Left half of a toy insect's body, joined at the centre plane. Points are (tailward, up) in mm from the ground under the middle axle; depths run outward.
- 2 mm axles turn at (-18.8, 15), (0, 15), (18.8, 15), (-9.4, 21.6); hubs start 11.8 deep.
- A 4.5 mm stem turns at (9.4, 21.6); its collar ends 2.5 deep.
- 1.5 mm shafts end 9.6 deep at (-18.9, 27.1), (-28.8, 25.4); their gears end at 5.7, 2.0.
- Right half: 2.1 mm sockets at (-38.5, 33), (-18, 42.5), (21.5, 25.5), (9.5, 13.8).
- Eye cup, 21.8 mm across: 3.9 mm socket at (-31.3, 47.7), seat 4.8 deep.
- Panel hinge: 3 mm pin at (-11.9, 44.3), 6-8.7 deep; stop force 34 N tailward at (-8.4, 37.7).
- Feeler plate, 4.9 x 7 x 1.5, 2 mm under (-35.2, 54), leaning 26° forward; its ridge, 2.5 x 6, rises through the top of the head.
- Motor can, 6 mm, (-7.3 to 7.7, 27.1), touches the plane; keep it seated.
- 100,000 yearly.

The axles, shafts, pegs and hinge pin all lie square to the centre plane, so this half is injection moulded in ABS and drawn that way, with 1 degree of draft and 1.2 mm walls.

The flank stands 11.5 mm out, 0.3 mm short of the hubs. The axles run in 2.15 mm holes through bosses that reach inward to 7.8 mm. The stem gets a sleeve from the flank to 0.2 mm short of its collar, which steadies it over 8.8 mm.

The two thin shafts already stand upright when this half comes down. Their seats open in funnels and narrow to 1.54 mm, which finds and steadies each end. The seats' bosses stop 0.2 mm from the gears.

Four pegs, 2.1 mm thick and 3 mm long, join the halves, and a 3.9 mm peg carries the eye cup. A rib 0.15 mm from the motor can keeps it down. Another rib backs the wall where the panel's stop pushes.

The model, in FreeCAD:

```python
"""Left shell."""

import math
import FreeCAD as App
import Part
from FreeCAD import Vector


def polar(centre, radius, degrees):
    return (centre[0] + radius * math.cos(math.radians(degrees)), centre[1] + radius * math.sin(math.radians(degrees)))


WALL = 1.2
RIB = 1.0
DRAFT = 1.0
TAPER = math.tan(math.radians(DRAFT))
LEAD_IN = 0.3
LAND_L = 1.4
SLIP = 0.15  # a pocket, slot or socket is this much larger than what it locates
PLAY = 0.15  # a running hole is this much larger than its shaft
GAP = 0.2  # between faces that only pass each other
AXLE_D = 2.0
LEG_PINION = dict(module=1, teeth=8, shift=0, root=2.6, tip=5.05, thin=0.06, crown=0.1)
SIDE_GEAR = dict(module=1, teeth=15, shift=0, root=6.1, tip=8.5, thin=0.06, crown=0.1)  # the deep roots pass what is left of a trimmed gate
MESH = SIDE_GEAR["module"] * (SIDE_GEAR["teeth"] + LEG_PINION["teeth"]) / 2
MESH_ANGLE = 35.2  # at this slope of the lines of centres the teeth bring all three pinions to the same phase
SOLE_R = 15
MIDDLE = (0, SOLE_R)
OUTPUT, IDLER = polar(MIDDLE, MESH, 180 - MESH_ANGLE), polar(MIDDLE, MESH, MESH_ANGLE)
FRONT, REAR = polar(OUTPUT, MESH, 180 + MESH_ANGLE), polar(IDLER, MESH, -MESH_ANGLE)
STEM_D = 4.5
STEM_PLAY = 0.2  # one moulding runs in another
COLLAR_D, COLLAR_L, COLLAR_OUT = 7, 3, -0.5
FLANK = 11.5
SKIN = [
    ((40, 21), (38, 21)), ((35, 35), (33, 32)), ((20, 40), (19, 36.5)), ((6, 41.5), (5, 37.5)),  # cut away by the back and tail
    ((-5, 44.3), (-6, 38.4)), ((-14.3, 48.6), (-15, 39.8)), ((-24.2, 53.5), (-24, 41.3)), ((-31, 54.8), (-29, 42)),  # hump and crown
    ((-36.6, 53.8), (-32, 41.7)), ((-40.5, 50.9), (-33.6, 40.6)), ((-43.5, 45.3), (-34.5, 38.6)), ((-44.5, 37.8), (-34.8, 35.5)),  # brow and nose
    ((-43.6, 30.6), (-34.6, 30)), ((-41.2, 24.1), (-33.6, 24.5)), ((-36.7, 17.9), (-31.6, 18.9)), ((-31.3, 13), (-28.6, 14.5)),  # chin
    ((-25.6, 9.7), (-24.5, 11.4)), ((-19.6, 7.9), (-19.3, 9.6)), ((-13, 7.3), (-13, 8.9)), ((-4, 7.5), (-4, 9.1)),  # belly
    ((8, 8.1), (8, 9.7)), ((20, 8.9), (20, 10.5)), ((32, 10.5), (31.5, 12)),
]
SKIN_SWEEP = 80  # how much of a quarter ellipse lies between seam and flank
BACK = [(-12.6, 53.0), (-6.9, 37.5), (29.2, 31.0), (23.5, 9.6), (5.0, 5.0)]  # slope of the hump, flat back, tail
TAIL_R, BACK_EDGE = 4.2, 0.4
CREASE_R = 0.01  # between slope and flat back at the seam; the draft widens it towards the flank
GROOVE_IN, GROOVE_W, GROOVE_DEPTH = 0.4, 0.5, 0.3
POSTS = [(-38.5, 33), (-18, 42.5), (21.5, 25.5), (9.5, 13.8)]
PEG_D = 2.1
PEG_L = 3
BOSS_D, BOSS_OUT = 4.4, 7.8
EYE = (-31.3, 47.7)
CUP_R, CUP_BOWL = 10.9, 8  # half axes of the bowl
CUP_FLOOR_OUT = 4.8
CUP_WAIST_OUT = 11.8
EYE_PEG_D, EYE_PEG_L, EYE_PEG_CORE_D = 3.9, 4.5, 1.4
ANTENNA_ROOT = (-35.2, 54)
ANTENNA_LEAN = 26
HOLDER_L, HOLDER_W, HOLDER_T = 7, 4.9, 1.5
RIDGE_L = 6
RIDGE_W = 2.5
RIDGE_H = 2.0
HINGE = (-11.9, 44.3)
HINGE_BOSS_D, HINGE_BOSS_OUT, HINGE_BOSS_EDGE = 5, 11.2, 0.5
HINGE_DIMPLE_D, HINGE_DIMPLE_OUT = 2.8, 9.8
HINGE_PIN_D, HINGE_PIN_OUT = 3, 8.7  # short and stout, for the load at the stop
BARREL_OUT = 6
HINGE_GAP = [(-14.3, 52), (-14.8, 43.5), (-13.3, 38.5), (-6.5, 38.5), (-6.5, 52)]
STOP_BEAM, STOP_BEAM_T, STOP_BEAM_H = (-7.1, 34.6), 1.1, 4.8  # a rib under the corner that the lug bears on
PINION = dict(module=0.5, teeth=8, shift=0.45, root=1.6, tip=2.65, thin=0.05, crown=0)
WHEEL = dict(module=0.5, teeth=32, shift=-0.45, root=7.2, tip=8.3, thin=0.05, crown=0)
OUTPUT_WHEEL = dict(module=0.5, teeth=36, shift=-0.45, root=8.2, tip=9.3, thin=0.05, crown=0)
SHAFT_1 = polar(OUTPUT, PINION["module"] * (PINION["teeth"] + OUTPUT_WHEEL["teeth"]) / 2, 150)
SHAFT_2 = polar(SHAFT_1, PINION["module"] * (PINION["teeth"] + WHEEL["teeth"]) / 2, 190)
SHAFT_D, SHAFT_L, SHAFT_OUT, SHAFT_FLOAT = 1.5, 20, 10.4, 0.6  # the knurled end is pressed to the floor of a seat in the right shell
SHAFT_PLAY, SHAFT_FUNNEL = 0.04, 0.5  # the left shell's seat finds and steadies the free end
GEAR_FLOAT = 0.2
COMPOUND_L = 5.4
FIRST_OUT, SECOND_OUT = -3.4, 0.3  # backs of the two orange gears
MOTOR_D = 6
MOTOR_Y, MOTOR_X = 3, SHAFT_1[0] + 11.6
KEEPER_X, KEEPER_L = 9.5, 6  # a rib of the left shell keeps the can seated in the right one


def at(place, shape):
    """A copy of the shape, moved to a place on the seam."""
    return shape.translated(Vector(*place))


def turned(*profile):
    """A solid of revolution about Z through (r, z) points."""
    points = [Vector(r, 0, z) for r, z in profile]
    return Part.Face(Part.makePolygon(points + points[:1])).revolve(Vector(0, 0, 0), Vector(0, 0, 1), 360)


def post(d, tip, root):
    """A round boss or core pin, d across at its tip, which widens by the draft to its root."""
    return turned((0, tip), (d / 2, tip), (d / 2 + abs(root - tip) * TAPER, root), (0, root))


def bore(d, mouth, end):
    """A straight hole with a lead-in at its mouth."""
    lead = math.copysign(LEAD_IN, end - mouth)
    return turned((0, mouth), (d / 2 + LEAD_IN, mouth), (d / 2, mouth + lead), (d / 2, end), (0, end))


def peg(d, root, tip):
    """A straight pin with a lead-in at its tip."""
    lead = math.copysign(LEAD_IN, tip - root)
    return turned((0, root), (d / 2, root), (d / 2, tip - lead), (d / 2 - LEAD_IN, tip), (0, tip))


def rib(length, width, tip, root):
    """A rib or blade, length by width at its tip, with draft to its root."""
    low, high = min(tip, root), max(tip, root)
    x1, x2 = (length / 2 + abs(z - tip) * TAPER for z in (low, high))
    y1, y2 = (width / 2 + abs(z - tip) * TAPER for z in (low, high))
    solid = Part.makeWedge(-x1, low, -y1, -y2, -x2, x1, high, y1, y2, x2)
    solid.rotate(Vector(0, 0, 0), Vector(1, 0, 0), 90)  # a wedge narrows along Y
    return solid


def round_hole(points):
    return turned((0, points[0][1]), *points, (0, points[-1][1]))


def funnel_seat(d, lead, mouth, throat, end):
    """A hole that catches a shaft's end, narrows by the draft, and is d across from its throat on."""
    wide = d / 2 + (throat - mouth) * TAPER
    return round_hole([(wide + lead, mouth), (wide, mouth + lead), (d / 2, throat), (d / 2, end)])


def mitred(outline):
    """Each corner of a counterclockwise outline, the inward normals of its two sides, and its move for an inset of 1."""
    corners = []
    for before, point, after in zip(outline[-1:] + outline[:-1], outline, outline[1:] + outline[:1]):
        a, b = (Vector(0, 0, 1).cross(side).normalize() for side in (point - before, after - point))
        corners.append((point, a, b, (a + b) * (1 / (1 + a.dot(b)))))
    return corners


def drafted(outline, height, radii):
    """A prism that narrows by the draft; radii rounds corners by their index, negative where the outline turns inward."""
    inset, up = height * TAPER, Vector(0, 0, height)
    faces, ends = [], []
    for k, (point, a, b, mitre) in enumerate(mitred(outline)):
        if k in radii:
            r = radii[k]
            centre = point + mitre * r
            arrive, leave = [(centre - n * r, centre - n * (r - inset) + up) for n in (a, b)]
            faces += Part.makeLine(*arrive).revolve(centre, a.cross(b), math.degrees(a.getAngle(b))).Faces
        else:
            arrive = leave = (point, point + mitre * inset + up)
        ends.append((arrive, leave))
    for (_, start), (end, _) in zip(ends, ends[1:] + ends[:1]):
        faces.append(Part.Face(Part.makePolygon([start[0], end[0], end[1], start[1], start[0]])))
    caps = []
    for z in (0, height):
        rim = [e for face in faces for e in face.Edges if all(abs(v.Z - z) < 1e-6 for v in e.Vertexes)]
        caps.append(Part.Face(Part.Wire(Part.sortEdges(rim)[0])))
    shell = Part.makeShell(faces + caps)
    shell.sewShape()
    return Part.makeSolid(shell)


def closed_spline(points, steps):
    spline = Part.BSplineCurve()
    spline.interpolate(Points=points, PeriodicFlag=True, Parameters=steps)
    return spline.toShape()


def contour(rounded, inset):
    """A closed line round the body, a fraction of the way from the seam's outline to the flank's; inset(depth) moves it inward."""
    seam, flank = ([Vector(*row[k]) for row in SKIN] for k in (0, 1))
    middle = [(a + b) * 0.5 for a, b in zip(seam, flank)]
    steps = [0.0]
    for a, b in zip(middle, middle[1:] + middle[:1]):
        steps.append(steps[-1] + (b - a).Length)
    line = closed_spline([a + (b - a) * rounded for a, b in zip(seam, flank)], steps)
    points = []
    for a, b, step in zip(seam, flank, steps):
        point = a + (b - a) * rounded
        points.append(point + Vector(0, 0, 1).cross(line.tangentAt(step)) * inset((b - a).Length))
    return Part.Wire([closed_spline(points, steps)])


def pillow(wall):
    """Head, belly and flank in one loft, or the room that lies a wall inside them."""
    sections, last = [], math.radians(SKIN_SWEEP)
    for turn in (last * k / 8 for k in range(9)):
        z, rounded = (FLANK - wall) * math.sin(turn) / math.sin(last), (1 - math.cos(turn)) / (1 - math.cos(last))
        inset = lambda depth: wall * (1 - rounded * min(depth / 9, 0.7)) + 1.5 * TAPER * z * (1 - rounded)
        sections.append(contour(rounded, inset).translated(Vector(0, 0, z)))
    return Part.makeLoft(sections, True, False, False, 8)


def before_back(wall):
    """All that lies before the hump's slope, under the flat back and before the tail."""
    side = [Vector(*p) for p in [(BACK[0][0], 60), (-50, 60), (-50, 0), (BACK[-1][0], 0)] + BACK[::-1]]
    side = [point + mitre * wall for point, a, b, mitre in mitred(side)]
    return drafted(side, FLANK + 1, {5: TAIL_R - wall, 6: TAIL_R - wall, 7: -CREASE_R})


def bowl(grow, top):
    """The eye cup's outside, grown all round, up to a height."""
    r, deep, floor = CUP_R + grow, CUP_BOWL + grow, CUP_FLOOR_OUT - grow
    ellipse = Part.Ellipse(Vector(r, 0, top), Vector(0, 0, top - deep), Vector(0, 0, top))
    turn = math.asin((top - floor) / deep)
    side = Part.ArcOfEllipse(ellipse, 0, turn).toShape()
    rest = Part.makePolygon([Vector(r * math.cos(turn), 0, floor), Vector(0, 0, floor), Vector(0, 0, top), Vector(r, 0, top)])
    return Part.Face(Part.Wire([side] + rest.Edges[::-1])).revolve(Vector(0, 0, 0), Vector(0, 0, 1), 360)


def hinge_boss():
    boss = post(HINGE_BOSS_D, HINGE_BOSS_OUT, BARREL_OUT + GAP)
    return boss.makeChamfer(HINGE_BOSS_EDGE, [e for e in boss.Edges if e.CenterOfMass.z > HINGE_BOSS_OUT - 0.001])


HOLDER_PLACE = App.Placement(Vector(*ANTENNA_ROOT), App.Rotation(Vector(0, 0, 1), ANTENNA_LEAN))


def at_holder(y, shape):
    return shape.translated(Vector(0, y, 0)).transformed(HOLDER_PLACE.toMatrix())


def shell_outside():
    """What both shells show from outside."""
    skin = pillow(0).common(before_back(0))
    rim = [e for e in skin.Edges if all(abs(v.Z - FLANK) < 1e-4 for v in e.Vertexes)]
    skin = skin.makeFillet(BACK_EDGE, [e for e in rim if not isinstance(e.Curve, Part.BSplineCurve)])
    # the line round the flank
    edge, inner = [
        Part.Face(contour(1, lambda depth: GROOVE_IN + step)).extrude(Vector(0, 0, 1)) for step in (0, GROOVE_W)
    ]
    skin = skin.cut(edge.cut(inner).translated(Vector(0, 0, FLANK - GROOVE_DEPTH)))
    skin = skin.cut(at(EYE, bowl(0.1, CUP_WAIST_OUT)))
    skin = skin.fuse(at(EYE, post(2 * EYE_PEG_D, CUP_FLOOR_OUT, CUP_FLOOR_OUT - 0.5)))  # the cup stops on this pad
    skin = skin.fuse(at(EYE, peg(EYE_PEG_D, CUP_FLOOR_OUT, CUP_FLOOR_OUT + EYE_PEG_L)))
    skin = skin.cut(at(EYE, post(EYE_PEG_CORE_D, CUP_FLOOR_OUT + 0.5, FLANK)))
    skin = skin.fuse(at(HINGE, hinge_boss()))
    return skin.cut(at(HINGE, post(HINGE_DIMPLE_D, HINGE_DIMPLE_OUT, HINGE_BOSS_OUT)))


def shell_hollow():
    """The room that both shells have, with the hinge's gap and stop, the holder's pocket and the axles' bearings"""
    room = pillow(WALL).common(before_back(WALL))
    room = room.cut(at(EYE, bowl(0.1 + WALL, CUP_WAIST_OUT)))
    room = room.cut(at_holder(-RIDGE_H - HOLDER_T + 1.4, rib(HOLDER_W + 2 * RIB + GAP, 5, 0, FLANK)))
    room = room.fuse(at_holder(-RIDGE_H - HOLDER_T / 2, rib(HOLDER_W + SLIP, HOLDER_T + SLIP, HOLDER_L / 2 + SLIP, 0)))
    room = room.fuse(at_holder(-RIDGE_H / 2, rib(RIDGE_W + SLIP, RIDGE_H + 1.5, RIDGE_L / 2 + SLIP, 0)))
    room = room.cut(at(HINGE, post(HINGE_PIN_D + 2 * WALL, BARREL_OUT, FLANK)))
    room = room.fuse(drafted([Vector(*p) for p in HINGE_GAP], BARREL_OUT + GAP, {}))
    room = room.fuse(at(HINGE, bore(HINGE_PIN_D + PLAY, BARREL_OUT + GAP, HINGE_PIN_OUT + GAP)))
    room = room.cut(at(STOP_BEAM, rib(STOP_BEAM_T, STOP_BEAM_H, 0, FLANK)))
    for place in (FRONT, MIDDLE, REAR):
        room = room.cut(at(place, post(BOSS_D, BOSS_OUT, FLANK)))
        room = room.fuse(at(place, bore(AXLE_D + PLAY, BOSS_OUT, FLANK - 1)))
    return room.removeSplitter()


def left_room():
    """Inside of the left shell: bearings, shaft seats, the idler's sleeve, posts and the motor's keeper"""
    floor, sleeve = FLANK - WALL, COLLAR_OUT + COLLAR_L + GEAR_FLOAT
    room = shell_hollow()
    for place in POSTS:
        room = room.cut(at(place, post(PEG_D + 0.2, 0, FLANK)))
    room = room.cut(at(OUTPUT, post(BOSS_D, BOSS_OUT, FLANK)))
    room = room.fuse(at(OUTPUT, bore(AXLE_D + PLAY, BOSS_OUT, FLANK - 1)))
    for place, back in ((SHAFT_1, SECOND_OUT), (SHAFT_2, FIRST_OUT)):
        end = back + COMPOUND_L + GEAR_FLOAT
        room = room.cut(at(place, post(SHAFT_D + 2 * RIB + 0.2, end, FLANK)))
        seat = funnel_seat(SHAFT_D + SHAFT_PLAY, SHAFT_FUNNEL, end, SHAFT_L - SHAFT_OUT - LAND_L, SHAFT_L - SHAFT_OUT + SHAFT_FLOAT)
        room = room.fuse(at(place, seat))
    room = room.cut(at(IDLER, post(COLLAR_D, sleeve, FLANK)))
    room = room.fuse(at(IDLER, post(STEM_D + STEM_PLAY, floor - 1, sleeve)))
    return room.cut(at((MOTOR_X + KEEPER_X, SHAFT_1[1]), rib(KEEPER_L, RIB, MOTOR_D / 2 - MOTOR_Y + SLIP, FLANK)))


def shell_mouths():
    """The outer ends of the holes through the flank, with their lead-ins."""
    holes = [(place, AXLE_D + PLAY, 1) for place in (FRONT, MIDDLE, REAR, OUTPUT)] + [(IDLER, STEM_D + STEM_PLAY, WALL + 1)]
    return [at(place, bore(d, FLANK, FLANK - depth)) for place, d, depth in holes]


def shell_pegs():
    """What the left shell carries across the seam"""
    return [at(place, peg(PEG_D, 0, -PEG_L)) for place in POSTS]


shell = shell_outside().cut(left_room())
for mouth in shell_mouths():
    shell = shell.cut(mouth)
for pin in shell_pegs():
    shell = shell.fuse(pin)

result = shell.removeSplitter()
Part.show(result)
```
